- Fixed housing inside a wheel hub: it holds the motor's stator, the ring gear and a brake on a standing axle.
- Datum: the axle's flange face, 52 mm across, with a 25 mm register. The flange has four M5 threads and two 6 mm pin holes on a 19 mm radius.
- Stator: 150 outside, 25 long, starting at 12.5, and glued in. Its windings reach 7.5 beyond both ends, at up to 144 diameter.
- Ring gear: 152 outside, from 46 to 58, kept from turning by two radial 6 mm dowels.
- Brake: 86 across, three M4 on a 36 mm radius.
- Speed reader on the flange side, 50 mm out: two M3 29 apart, and a 5.6 mm lead outlet.
- The wheel turns round it with a bore of 162.
- Torque to the axle: 80 N m peak.
- Greased and sealed. 160 a year.

Stator and ring gear must run true to the axle, or the air gap and the gear mesh suffer. The cup is therefore turned from 6061-T6 bar, with all its bores cut in one chucking. Aluminium also carries the stator's heat away.

The bores are 150.06 and 152.06 mm, which leaves 0.03 mm a side for fitting. A 2 mm shoulder stops the stator, and below it the bore steps in to 146 to clear the windings. The outside is 158, so 2 mm stay free to the turning wheel. The wall is about 4 mm round the stator and 3 mm round the gear.

The floor is 4 mm thick, which leaves 1 mm under the windings. If the two pins carry all the torque, each takes 80 / 0.019 / 2 = 2.1 kN. That is 88 MPa on 6 × 4 mm of floor, which 6061-T6 bears.

The floor holes are drilled in a jig after turning, and the two dowel holes go in across the gear's seat.

CAD program (build123d, mm):

```python
"""Stator cup. The axle's flange face lies at z = 43, and the cup opens upward from it."""

import math
from functools import cache
from build123d import *

CLEAR = {3: 3.4, 4: 4.5, 5: 5.5, 6: 6.6, 8: 9, 10: 11}  # ISO 273 clearance holes
SEAT_PLAY = 0.03
AXLE_D = 25
CUP_Z, CUP_R, CUP_WALL, CUP_SCREW_R = 43, 79, 4, 19
STACK_Z = 55.5
STATOR_R = 75
GEAR_Z = 89
GEAR_W = 12
RING_R = 76
BRAKE_SCREW_R = 36
READER_R = 50
READER_HOLES = 29
CUP_PIN = (6, 12)
RING_DOWEL = (6, 12)


def sin(degrees):
    return math.sin(math.radians(degrees))


def cos(degrees):
    return math.cos(math.radians(degrees))


def tan(degrees):
    return math.tan(math.radians(degrees))


def polar(r, count, start=0):
    return [(r * cos(start + 360 * k / count), r * sin(start + 360 * k / count)) for k in range(count)]


def filleted(corners, closed=True):
    """Lines and arcs through corners (point, radius)."""
    runs = []
    for k, (p, r) in enumerate(corners):
        if not r:
            runs.append([p])
            continue
        a, b = (corners[k - 1][0] - p).normalized(), (corners[(k + 1) % len(corners)][0] - p).normalized()
        half = a.get_angle(b) / 2
        runs.append([p + a * (r / tan(half)), p + (a + b).normalized() * (r / sin(half) - r), p + b * (r / tan(half))])
    edges = [Edge.make_three_point_arc(*run) for run in runs if len(run) == 3]
    pairs = zip(runs, runs[1:] + runs[:closed])
    return Wire(edges + [Edge.make_line(a[-1], b[0]) for a, b in pairs if (a[-1] - b[0]).length > 1e-6])


def outline(*corners):
    """A face through corners (x, y) or (x, y, radius)."""
    face = Face(filleted([(Vector(*c[:2]), c[2] if len(c) > 2 else 0) for c in corners]))
    return face if face.normal_at().Z > 0 else -face


def discs(spots, d):
    return [Face(Wire.make_circle(d / 2, Plane((*s, 0)))) for s in spots]


def prism(faces, start, end, plane=Plane.XY, mode=Mode.ADD):
    """Extrudes sketches between two levels of a plane."""
    faces = faces if isinstance(faces, list) else [faces]
    extrude([plane.offset(start) * f for f in faces], amount=end - start, dir=plane.z_dir, mode=mode)


def cut(faces, start, end, plane=Plane.XY):
    prism(faces, start, end, plane, Mode.SUBTRACT)


def turned(*corners, plane=Plane.XY, mode=Mode.ADD, arc=360):
    """Revolves a profile of (radius, height) corners about the plane's normal."""
    revolve(plane.location * (Plane.XZ * outline(*corners)), Axis(plane.origin, plane.z_dir), arc, mode=mode)


CUP_FLOOR = CUP_Z + CUP_WALL
GEAR_TOP = GEAR_Z + GEAR_W
CUP_SCREWS = polar(CUP_SCREW_R, 4, 45)
BRAKE_SCREWS = polar(BRAKE_SCREW_R, 3, 30)
READER_SCREWS, CUP_PINS = [(s * READER_HOLES / 2, READER_R) for s in (-1, 1)], polar(CUP_SCREW_R, 2)
CUP_HOLES = [(CUP_SCREWS, CLEAR[5]), (BRAKE_SCREWS, CLEAR[4]), (READER_SCREWS, CLEAR[3]), ([(0, READER_R)], 6), (CUP_PINS, CUP_PIN[0])]
CUP_OUTSIDE = [(CUP_R - 0.5, GEAR_TOP), (CUP_R, GEAR_TOP - 0.5), (CUP_R, CUP_Z + 1), (CUP_R - 1, CUP_Z)]
CUP_INSIDE = [(RING_R + 0.5, GEAR_TOP), (RING_R + SEAT_PLAY, GEAR_TOP - 0.5), (RING_R + SEAT_PLAY, GEAR_Z), (STATOR_R + SEAT_PLAY, GEAR_Z), (STATOR_R + SEAT_PLAY, STACK_Z), (STATOR_R - 2, STACK_Z), (STATOR_R - 2, CUP_FLOOR),
              (AXLE_D / 2 + 1.5, CUP_FLOOR), (AXLE_D / 2, CUP_FLOOR - 1.5), (AXLE_D / 2, CUP_Z)]
DOWEL_WAY = Plane.YZ.shift_origin((0, 0, GEAR_Z + GEAR_W / 2))


@cache
def make_stator_cup():
    with BuildPart() as cup:
        turned(*CUP_INSIDE[::-1], *CUP_OUTSIDE)
        cut([face for spots, d in CUP_HOLES for face in discs(spots, d)], CUP_Z, CUP_FLOOR)
        cut(discs([(0, 0)], RING_DOWEL[0]), -CUP_R, CUP_R, DOWEL_WAY)
    return cup.part


result = make_stator_cup()
```
